The left hip drive of a child's walking exoskeleton needs a smooth cover that hands and clothes can brush against. Coordinates are x outward, y up, z forward, in mm from the centre of the drive's front bearing face.

- Drive case: x ±37, y ±40, back to z −47; its inner half is square, its outer half rounded to 40 mm radius about z. Behind it a flange of 35 mm radius to z −58, a motor of 27.5 mm radius to z −82 with its rear edge bevelled 2 mm, and a boss of 11 mm radius to z −87.
- Inner end: a plate at x −37, rounded to 52 mm radius about a sideways line at z −41, and 88 mm high at the front. The cover continues its outline.
- A moving arm sweeps from z 4 forward; the front stays open for it.
- Two M3 threads in the case's underside, at x −27 and −12, z −32.
- A handle post, 22 mm across, rises at x −13, z −24.
- Wires run inside. 40 a year.

A barrel of 52 mm radius with a 2.5 mm wall leaves 49.5 mm inside, which clears the motor and its boss and lets wires pass. From the end plate it runs straight, then closes in a dome at x 41, 4 mm beyond the case. The front edge stops at z 3, 1 mm short of the arm.

The dome, the tapering nose and the inner bosses would need a costly mould, which 40 pieces don't repay. Sintered PA12 gives them in one piece, tough enough for knocks.

Two bosses reach in from the underside and rest on the case, so the M3 screws don't pull the wall inward. Their heads sit deep in 6.5 mm holes, on 3 mm of nylon. The underside slopes up toward the front, where bosses 10.75 mm long, to the middle of the barrel's wall, would poke up to 0.85 mm out of the smooth outer face. These are 9.75 mm long, so they end inside the wall, about 0.15 mm short of that face at the closest. A 22.8 mm hole lets the handle post through with 0.4 mm all round. Two shallow grooves, 1 mm wide, run round the barrel.

CAD program (build123d, mm):

```python
"""Left hip shell."""

import functools
import math
from build123d import *

CLEAR = {3: 3.4, 4: 4.5, 5: 5.5, 6: 6.6, 8: 9}  # ISO 273 medium


def both(size):
    return -size, size


BARREL_R, BARREL_Z, SHELL_WALL = 52, -41, 2.5
CASE_HALF = 37
CASE_R = 40
SHELL_ROWS = [(-CASE_HALF, 52, 44), (-18, 52, 44), (0, 52, 44), (13, 51.5, 42.5), (24, 49.5, 38), (33, 45, 31), (41, 38, 23)]  # x, radius, half height of the nose
SHELL_SCREWS = [(-27, -32), (-12, -32)]
SHELL_BOSS_L = 9.75  # from the case; ends inside the wall, also where the underside slopes up
SHELL_SEAMS, SEAM = (-17, -7), (1, 0.6)  # round the barrel, on each side of the handle's axis; width and depth
HANDLE_AT = (-13, -24)
RING_T = 3
POST_BASE = 22


def layer(sketch, z0, z1, mode=Mode.ADD, plane=Plane.XY):
    """Extrudes a sketch from z0 to z1 along the plane's normal."""
    extrude(plane.offset(z0) * sketch, amount=z1 - z0, dir=plane.z_dir, mode=mode)


def facing(points, normal):
    return [Location(Plane(p, z_dir=normal)) for p in points]


DOWN = (Align.CENTER, Align.CENTER, Align.MAX)


def hole(mouths, d, depth, lead=0):
    with Locations(*mouths):
        Cylinder(d / 2, depth, align=DOWN, mode=Mode.SUBTRACT)
        if lead:
            Cone(d / 2, d / 2 + lead, lead, align=DOWN, mode=Mode.SUBTRACT)


def tangent(a, b):
    """Ends of the line that leaves circle a and meets circle b, each (x, y, radius), passing them anticlockwise."""
    normal = math.degrees(math.atan2(b[1] - a[1], b[0] - a[0]) - math.acos((a[2] - b[2]) / math.dist(a[:2], b[:2])))
    return [Vector(c[:2]) + Vector(polar(c[2], normal)) for c in (a, b)]


def teardrop(radius, nose, front):
    """The cover's outline seen along x; the sketch's x is the cover's z."""
    barrel = (BARREL_Z, 0, radius)
    lower, upper = tangent(barrel, (front, -nose, 0)), tangent((front, nose, 0), barrel)
    with BuildSketch() as sketch:
        with BuildLine():
            Line(*lower)
            TangentArc(upper[1], lower[0], tangent=upper[1] - upper[0])
            Line(lower[1], upper[0])
            Line(*upper)
        make_face()
    return sketch.sketch


def shell_body(wall):
    """With a wall: the room inside, which is open toward the end plate and the arm."""
    rows = [(x - (wall if x == SHELL_ROWS[-1][0] else 0.2 * wall * (x == SHELL_ROWS[0][0])), r, h) for x, r, h in SHELL_ROWS]
    with BuildPart() as body:
        loft([Plane((x, 0, 0), (0, 0, 1), (-1, 0, 0)) * teardrop(r - wall, h - wall, RING_T + wall / 5) for x, r, h in rows])
    return body.part


@functools.cache
def make_left_hip_shell():
    outer, room = shell_body(0), shell_body(SHELL_WALL)
    screws = facing([(x, -CASE_R, z) for x, z in SHELL_SCREWS], (0, 1, 0))
    with BuildPart() as shell:
        add(outer)
        add(room, mode=Mode.SUBTRACT)
        for x in SHELL_SEAMS:
            seam = teardrop(BARREL_R + 2, SHELL_ROWS[0][2] + 2, RING_T + 1) - teardrop(BARREL_R - SEAM[1], SHELL_ROWS[0][2] - SEAM[1], RING_T + 1)
            layer(seam, *both(SEAM[0] / 2), Mode.SUBTRACT, Plane((x, 0, 0), (0, 0, 1), (-1, 0, 0)))
        with Locations(*screws):  # bosses that rest on the case
            Cylinder(5.5, SHELL_BOSS_L, align=DOWN)
        hole(screws, CLEAR[3], BARREL_R)
        hole([at * Pos(Z=-RING_T) for at in screws], 6.5, BARREL_R)
        hole(facing([(HANDLE_AT[0], CASE_R, HANDLE_AT[1])], (0, -1, 0)), POST_BASE + 0.8, BARREL_R)
    return shell.part


result = make_left_hip_shell()
```
